- Foot of a collaborative robot arm: it holds the arm on a cabinet and houses its supply connection.
- Origin: cabinet top, on the arm's vertical axis.
- Cabinet: four M8 threads on a 146 mm square; 5 mm pins at (60, 80) and (-60, -80).
- First joint's output flange: 141.9 mm across, its ring face (122 to 141.9 mm) at height 37. It has twelve M5 threads facing down on a 130 mm circle, every 30° from 15°, and a 4 mm dowel standing 4.5 mm out on a 132 mm circle at 202.5°. Its O-ring seals at height 48 to 50. Inside the ring face a sensor board, 97 mm across its ears, hangs down to height 39 with its screws, and the joint's cable comes down the axis to the supply socket's plug pair.
- The shoulder housing turns above height 52.
- Supply socket: M25 x 1.5 thread, 9 mm long, facing +y at height 19. Its plug pair inside must be reachable from below.
- Loads: 600 N m tilting, 480 N m about the axis.
- Dust and splashes, IP54.
- 300 a year.

The base is a short hollow neck on a square foot, with seats on several levels. Sand casting in A356, heat treated to T6, gives that at 300 a year with a cheap pattern, and turning from both ends cuts the seats.

The flange sits in a 142 mm bore, 14 mm deep, whose wall also takes the O-ring. Below it a 9 mm ledge carries the twelve screws from underneath. Tilting loads the worst one with 4 x 600 / (12 x 0.13) = 1.5 kN.

The foot is 14 mm high and 180 mm square, with rounded ears round the bolts and 7 mm of metal under their heads. Tilted over a corner, the worst bolt sees 600 / 0.206 = 2.9 kN, against about 12 kN of preload at 20 N m.

Under the ledge the inside opens to 142 mm, which leaves room for the plugs. A recess in the underside takes a cover with its own O-ring. A boss on the +y side gives the socket's thread its length and a flat face.

The part in build123d (millimetres):

```python
"""Base."""

import math
from dataclasses import dataclass
from functools import cache
from build123d import *

SHOULDER_HEIGHT, UPPER_ARM, FOREARM, HAND = 153, 845, 734, 121
SWING, LEAN, ELBOW = 59, 30, 120
WRIST_BEND = 180 - LEAN - ELBOW
SEAM_GAP = 1
LEAD_IN = 0.5
DOWEL_ROOM = 0.3  # round a dowel that only clocks a piece which a pilot centres
CAST_STOCK = 2.5
HEAD_SUNK, RECESS_CONE, RECESS_FLOOR = 0.3, 1.2, 0.5
PITCH = {2: 0.4, 2.5: 0.45, 3: 0.5, 4: 0.7, 5: 0.8, 6: 1, 8: 1.25}
CLEAR = {2: 2.4, 2.5: 2.9, 3: 3.4, 4: 4.5, 5: 5.5, 6: 6.6, 8: 9}
HEAD = {2: 3.8, 2.5: 4.5, 3: 5.5, 4: 7, 5: 8.5, 6: 10, 8: 13}  # ISO 4762


@dataclass(eq=False)
class Core:
    """The shaft, bearings, encoders and boards that the three joints of the arm, or of the wrist, have in common"""

    name: str
    ball: str
    shaft_d: int
    ball_d: int
    ball_w: int
    seal_d: int
    seal_w: int
    tail: str
    tube_d: int
    tail_d: int
    post_pcd: int
    ring_d: int
    board_d: int
    windows: tuple  # diameters between which the sensor's spokes run
    sensor_board: tuple
    ear_pcd: int
    lead_hole: int

    def __post_init__(c):
        c.end_d, c.shoulder_d, c.rotor_bore, c.ring_bore = c.shaft_d - 1, c.shaft_d + 2.5, c.shaft_d + 3, c.tail_d + 3
        c.tube_bore = c.tube_d - 2 * TUBE_WALL
        c.liner_d = c.tube_bore - 0.2


@dataclass(eq=False)
class Drive:
    """A size of joint cartridge; z runs from the shell's mouth toward its cap"""

    name: str
    gear: int
    ratio: int
    rated: int
    peak: int
    motor_nm: float
    brake_nm: float
    screw: int
    screws: int
    roller_bore: int
    roller_split: int
    roller_d: int
    roller_w: int
    register_d: int
    rim_l: int
    outer_pcd: int
    inner_pcd: int
    mouth_d: float
    body_d: int
    tail_d: int
    spline_d: int
    spline_w: float
    spline_pcd: int
    gear_screw: int
    cup_d: int
    cup_l: float
    hub_d: int
    hub_pcd: int
    hub_screw: int
    hub_screws: int
    flange_d: int
    flange_l: int
    dish_d: int
    collar_d: int
    links: int
    link_screw: int
    end_pcd: int
    sensor_d: int
    sensor_t: int
    spoke_w: int
    coil_room: int
    stator_d: int
    stator_bore: int
    stack: int
    winding: int
    rear_pcd: int
    brake_d: int
    brake_w: int
    shaft_post: int
    core: Core
    lengths: dict
    grams: dict
    train: object = None  # the size whose motor, gear and brake it has, if not its own

    def __post_init__(m):
        c, m.train = m.core, m.train or m
        m.z_seat = 1  # the sensor's rim on the output flange
        m.z_sensor = m.z_seat - m.sensor_t
        m.z_clamp = m.z_sensor - LINER_PROUD * (c is WRIST)  # gives the wrist's wires more length to twist in
        m.z_link = -(m.flange_l + SEAM_GAP) / 2 - 1
        m.z_roller = m.screw + 1
        m.z_collar = m.z_roller + m.roller_w
        m.z_ledge = m.z_collar + m.rim_l
        m.z_cup = m.z_roller + 2
        m.z_shim = m.z_cup - SHIM
        m.z_nut = m.z_cup + CUP_BOSS
        m.z_gear = m.z_cup + m.cup_l
        m.z_nose = m.z_gear - m.spline_w - SHAFT_NOSE
        m.z_seal = m.z_gear + 1.5
        m.z_ball = m.z_seal + c.seal_w + SEAL_WEB
        m.z_wall = m.z_ball + c.ball_w
        m.z_stack = m.z_wall + 1 + m.winding
        m.z_rear_ball = m.z_stack + m.stack + m.winding + 1
        m.z_rear = m.z_rear_ball + 2
        m.z_plate = m.z_rear + c.ball_w
        m.z_tail = m.z_plate + m.brake_w + 2  # the tail bearing's seat
        m.z_ring = m.z_tail + RING_SEAT
        m.z_reader = m.z_ring + RING_W + 2
        m.z_board = m.z_reader + BOARD + BOARD_POST
        m.post = round(m.z_reader - m.z_plate)
        m.stud = min(POST_STUD, c.ball_w - 1)  # a standoff's stud ends inside the rear plate, clear of the motor housing
        m.ledge = 3 * m.screw + 3
        m.rim_bore = m.inner_pcd - HEAD[m.screw] - 3.5
        m.lead_r = (m.coil_room + m.stator_d) / 4
        m.brake_pcd = m.brake_d - 7


CUP_BOSS = 3
BOARD = 1.6
BOARD_POST = 8
POST_STUD = 5
SHIM = 0.2
TUBE_WALL = 1
LINER_PROUD = 8
RING_W = 5
RING_SEAT = 2
O_RING = 1.5
O_RING_GROOVE = 1.15
SHAFT_NOSE = 3
SEAL_WEB = 1
LINK_DOWEL = (4, 10, 4.5)
ARM = Core("Arm", ball="6805", shaft_d=25, ball_d=37, ball_w=7, seal_d=32, seal_w=4, tail="6803", tube_d=17, tail_d=26,
           post_pcd=86, ring_d=48, board_d=96, windows=(68, 84), sensor_board=(61, 84), ear_pcd=92, lead_hole=10)
WRIST = Core("Wrist", ball="6803", shaft_d=17, ball_d=26, ball_w=5, seal_d=24, seal_w=3, tail="6801", tube_d=12, tail_d=21,
             post_pcd=61, ring_d=34, board_d=70, windows=(32, 45), sensor_board=(29, 47.6), ear_pcd=54, lead_hole=8)
HEAVY = Drive("Heavy", gear=40, ratio=160, rated=382, peak=600, motor_nm=3.1, brake_nm=3, screw=4, screws=20,
              roller_bore=106, roller_split=130, roller_d=150, roller_w=21, register_d=135, rim_l=36, outer_pcd=142, inner_pcd=116, mouth_d=150.6, body_d=132, tail_d=128,
              spline_d=135, spline_w=17, spline_pcd=120, gear_screw=6, cup_d=103, cup_l=50, hub_d=64, hub_pcd=48, hub_screw=6, hub_screws=10,
              flange_d=144, flange_l=17, dish_d=128, collar_d=159, links=24, link_screw=6, end_pcd=0, sensor_d=126, sensor_t=11, spoke_w=10,
              coil_room=103, stator_d=115, stator_bore=70, stack=20, winding=7, rear_pcd=122, brake_d=78, brake_w=19, shaft_post=25, core=ARM,
              lengths={"bearing": 65, "keeper": 28, "sensor": 20, "gear": 28, "hub": 22, "rear": 12, "brake": 25, "link": 8},
              grams={"stator": 980, "rotor": 340, "spline": 740, "cup": 160, "cam": 800, "inner": 600, "outer": 690, "brake": 480, "disc": 70})
LARGE = Drive("Large", gear=32, ratio=160, rated=178, peak=480, motor_nm=2.5, brake_nm=3, screw=5, screws=12,
              roller_bore=88, roller_split=115, roller_d=142, roller_w=24, register_d=120, rim_l=7, outer_pcd=132, inner_pcd=100, mouth_d=142.6, body_d=122, tail_d=116,
              spline_d=110, spline_w=14, spline_pcd=100, gear_screw=5, cup_d=82, cup_l=41, hub_d=52, hub_pcd=38, hub_screw=6, hub_screws=8,
              flange_d=142, flange_l=15, dish_d=122, collar_d=0, links=12, link_screw=0, end_pcd=130, sensor_d=113, sensor_t=9, spoke_w=7,
              coil_room=93, stator_d=104, stator_bore=62, stack=20, winding=8, rear_pcd=110, brake_d=78, brake_w=19, shaft_post=30, core=ARM,
              lengths={"bearing": 40, "keeper": 30, "sensor": 20, "gear": 22, "hub": 20, "rear": 12, "brake": 25},
              grams={"stator": 800, "rotor": 270, "spline": 430, "cup": 110, "cam": 340, "inner": 620, "outer": 880, "brake": 480, "disc": 70})


@dataclass(eq=False)
class Shell:
    """A joint's barrel about z, cap upward, with its side branch along y."""

    drive: Drive
    rows: tuple  # (radius, z) from the mouth to the crown
    branch: tuple  # radius at the axis and at the branch's face
    reach: float  # from the axis to the branch's face
    blend: float
    seam: tuple  # height of the cap's seam at the axis, and its slope
    wall: float
    socket: Drive = None  # the cartridge whose output flange the branch takes
    spigot: float = 0  # length of the tube's spigot
    tongue: tuple = ()  # the cap's sunk panel: height of its rim, half width at the top and at the foot, height of the foot
    crown: tuple = ()  # the cap's raised end: radius at its foot and top, height
    band: float = 6  # width of the raised band along a crowned cap's seam
    cap_screw: float = 13  # length of the cap's screws

    def __post_init__(s):
        s.mouth, s.top = s.rows[0][1], s.rows[-1][1]
        s.seam_plane = Plane((0, 0, s.seam[0]), (1, 0, 0), Vector(0, 0, 1).rotate(Axis.X, s.seam[1]))


SHELL_1 = Shell(LARGE, ((76, -101), (77.8, -60), (78.7, -15), (77.5, 40), (73.5, 70), (66.5, 90), (57.5, 105), (44.5, 118)),
                (72, 79.5), 94, 8, (51, 30), 4, socket=HEAVY, tongue=(107, 20, 14, 24))
FOOT_PITCH, FOOT_EAR, FOOT_WAIST, FOOT_H, FOOT_BLEND, FOOT_EDGE, FOOT_SEAT, FOOT_DOWEL = 146, 17, 86, 14, 11, 4.5, 7, (60, 80)
BASE_H = SHOULDER_HEIGHT + SHELL_1.mouth - SEAM_GAP
BASE_NECK = (78, 76)
BASE_FLOOR = BASE_H + SEAM_GAP - LARGE.flange_l
BASE_LEDGE, BASE_BORE, BASE_ROOM = 9, 116, 142
COVER_D = 164
COVER_SUNK = 3.5
COVER_PCD = 153
COVER_O_RING = 143
INLET_Y = 88
INLET_Z = 19
INLET_D = 25
INLET_PITCH = 1.5
INLET_BOSS = 34
ADAPTER_L = 38
PUMP = (150, 125, 56)
SPACER = 12
FRAME_TOP = -(ADAPTER_L + PUMP[2] + SPACER)
PLUNGER_TIP = -83
BELLOWS_CUP = (35, 26.5, 2)
SUPPLY_SOCKET_L = 9
TOOL_HEIGHT = SHOULDER_HEIGHT + UPPER_ARM * math.cos(math.radians(LEAN)) - FOREARM * math.cos(math.radians(WRIST_BEND)) - HAND
STAND = Pos(0, 0, BELLOWS_CUP[1] - PLUNGER_TIP - FRAME_TOP - TOOL_HEIGHT)  # the cabinet's top, above the lips of the cups
LINK_1 = STAND * Pos(0, 0, SHOULDER_HEIGHT) * Rot(0, 0, SWING)


@dataclass(eq=False)
class Axle:
    name: str
    shell: Shell
    place: Location
    out: Location  # the frame of its output flange
    housed: str  # the body that holds the cartridge
    output: str  # the body on its output flange
    speed: int

    def __post_init__(j):
        j.drive, j.frame = j.shell.drive, j.place * Pos(0, 0, j.shell.mouth)


J1 = Axle("J1", SHELL_1, LINK_1, STAND * Pos(0, 0, BASE_H + SEAM_GAP) * Rot(0, 0, 180 + 180 / LARGE.links), "shoulder", "base", 100)


@dataclass(eq=False)
class Holes:
    """Like holes. Each place lies in the face, its z pointing out of the piece."""

    name: str
    places: list
    d: float
    depth: float
    thread: float = 0  # tapped length
    pitch: float = 0
    counterbore: tuple = ()  # diameter, depth
    countersink: float = 0
    through: bool = False
    reamed: bool = False
    recessed: bool = False  # the countersink lies in the point of a drilled recess
    above: float = 0  # metal that stands above the place
    tip: float = 140  # the drill's point angle

    def __post_init__(h):
        h.pitch = h.pitch or PITCH.get(h.d, 0)
        h.drill = round(h.d - h.pitch, 2) if h.thread else h.d
        h.seats = [p * Pos(0, 0, -h.counterbore[1] if h.counterbore else -HEAD_SUNK * bool(h.countersink)) for p in h.places]


DOWN = Rot(180, 0, 0)


def ring(pcd, count, z, start=0, down=False):
    """Places on a bolt circle, facing up or down."""
    return [Rot(0, 0, start + 360 * k / count) * Pos(pcd / 2, 0, z) * (DOWN if down else Pos()) for k in range(count)]


def outward(r, angle, z):
    return Rot(0, 0, angle) * Pos(r, 0, z) * Rot(0, 90, 0)


def tapped(name, places, d, length):
    return Holes(name, places, d, length + 3 * PITCH[d], thread=length)


def half_section(points, plane=Plane.XZ):
    with BuildSketch(plane) as sketch:
        Polygon(*points, align=None)
    return sketch.sketch


def steps(*corners):
    """A turned outline from (diameter, z) corners; a third number chamfers that corner."""
    points = [Vector(c[0] / 2, c[1]) for c in corners]
    outline = []
    for k, (corner, point) in enumerate(zip(corners, points)):
        beside = (points[k - 1], points[(k + 1) % len(points)])
        outline += [point + (other - point).normalized() * corner[2] for other in beside] if len(corner) > 2 else [point]
    return [(p.X, p.Y) for p in outline]


def drill(groups):
    for h in groups:
        point = 0 if h.through else h.drill / 2 / math.tan(math.radians(h.tip / 2))
        outline = [(0, -h.depth - point), (h.drill / 2, -h.depth)]
        if h.thread:
            outline = outline + [(h.drill / 2, -h.thread), (h.d / 2, -h.thread)] if h.thread < h.depth else [(0, -h.depth), (h.d / 2, -h.depth)]
        if h.counterbore:
            outline += [(h.d / 2, -h.counterbore[1]), (h.counterbore[0] / 2, -h.counterbore[1])]
        if h.countersink:
            rim = [(h.countersink / 2 - RECESS_CONE, -RECESS_CONE), (h.countersink / 2, -RECESS_FLOOR)] if h.recessed else [(h.countersink / 2, 0)]
            outline += [(h.d / 2, (h.d - h.countersink) / 2), *rim]
        flare = h.above + 0.2 if h.countersink and not h.recessed else 0
        outline += [(outline[-1][0] + flare, h.above + 0.2), (0, h.above + 0.2)]
        with BuildPart(mode=Mode.PRIVATE) as bit:
            revolve(half_section(outline), Axis.Z)
        add([place * bit.part for place in h.places], mode=Mode.SUBTRACT)


def link_dowel(m, mouth=Pos()):
    """The hole in a link's seat for the dowel that clocks it on an output flange"""
    d, _, proud = LINK_DOWEL
    return Holes("link dowel", [mouth * p for p in ring((m.dish_d + m.flange_d) / 2, 1, -m.flange_l, 90 / m.links * bool(m.end_pcd))], d + DOWEL_ROOM, proud + 0.5)


def foot_outline():
    ear = FOOT_PITCH / 2
    waist_r = (ear ** 2 + (FOOT_WAIST - ear) ** 2 - FOOT_EAR ** 2) / (2 * (FOOT_EAR + ear - FOOT_WAIST))
    touch = Vector(ear, ear) + (Vector(FOOT_WAIST + waist_r, 0) - Vector(ear, ear)).normalized() * FOOT_EAR
    corner = ear + FOOT_EAR * math.sqrt(0.5)
    with BuildSketch() as foot:
        with BuildLine():
            for quarter in range(4):
                a, waist, b, tip, c = (Vector(p).rotate(Axis.Z, 90 * quarter) for p in ((touch.X, -touch.Y), (FOOT_WAIST, 0), touch, (corner, corner), (touch.Y, touch.X)))
                ThreePointArc(a, waist, b)
                ThreePointArc(b, tip, c)
        make_face()
    return foot.sketch


@cache
def base_skin(stock=0):
    with BuildPart() as skin:
        with BuildSketch(Plane.YZ) as section:
            Polygon((0, 0), (FOOT_PITCH, 0), (FOOT_PITCH, FOOT_H), (BASE_NECK[0], FOOT_H), (BASE_NECK[1], BASE_H + stock), (0, BASE_H + stock), align=None)
            fillet(section.vertices().filter_by(lambda v: abs(v.X - BASE_NECK[0]) < 0.01), FOOT_BLEND)
        body = revolve(axis=Axis.Z)
        foot = extrude(foot_outline(), BASE_H + 2 * CAST_STOCK, taper=3, mode=Mode.PRIVATE)
        add(foot, mode=Mode.INTERSECT)
        fillet(new_edges(body, foot, combined=skin.part).filter_by(lambda edge: edge.center().Z > FOOT_H / 2), FOOT_EDGE)
        with BuildSketch(Plane.XZ.offset(-BASE_ROOM / 2)) as boss:  # boss for the supply socket
            Trapezoid(INLET_BOSS + 2, INLET_Z + INLET_BOSS / 2, 87, align=(Align.CENTER, Align.MIN))
            fillet(boss.vertices().group_by(Axis.Y)[-1], INLET_BOSS / 2 - 2)
        extrude(amount=BASE_ROOM / 2 - INLET_Y - stock)
    return skin.part


def base_bore():
    rebate, roof = COVER_O_RING + 2 * O_RING, COVER_SUNK + O_RING_GROOVE
    return steps((0, -1), (COVER_D + 0.6, -1), (COVER_D + 0.6, COVER_SUNK), (rebate, COVER_SUNK), (rebate, roof), (BASE_ROOM, roof), (BASE_ROOM, BASE_FLOOR - BASE_LEDGE),
                 (BASE_BORE, BASE_FLOOR - BASE_LEDGE), (BASE_BORE, BASE_FLOOR), (LARGE.flange_d, BASE_FLOOR), (LARGE.flange_d, BASE_H - LEAD_IN), (LARGE.flange_d + 3, BASE_H + 1), (0, BASE_H + 1))


def base_holes():
    return [Holes("foot bolts", ring(FOOT_PITCH * math.sqrt(2), 4, FOOT_H, 45), CLEAR[8], FOOT_H, counterbore=(18, FOOT_H - FOOT_SEAT), through=True),
            Holes("J1 screws", ring(LARGE.end_pcd, LARGE.links, BASE_FLOOR - BASE_LEDGE, 180 / LARGE.links, down=True), CLEAR[LARGE.screw], BASE_LEDGE, through=True),
            tapped("cover screws", ring(COVER_PCD, 4, COVER_SUNK, 45, down=True), 3, 7),
            Holes("locating pins", [Pos(side * FOOT_DOWEL[0], side * FOOT_DOWEL[1], 0) * DOWN for side in (-1, 1)], 5, 8, reamed=True),
            Holes("supply socket", [outward(INLET_Y, 90, INLET_Z)], INLET_D, INLET_Y - BASE_ROOM / 2 + 2, thread=SUPPLY_SOCKET_L + 3, pitch=INLET_PITCH),
            link_dowel(LARGE, STAND.inverse() * J1.out)]


@cache
def make_base():
    with BuildPart() as base:
        add(base_skin())
        revolve(half_section(base_bore()), Axis.Z, mode=Mode.SUBTRACT)
        drill(base_holes())
    return base.part


result = make_base()
```
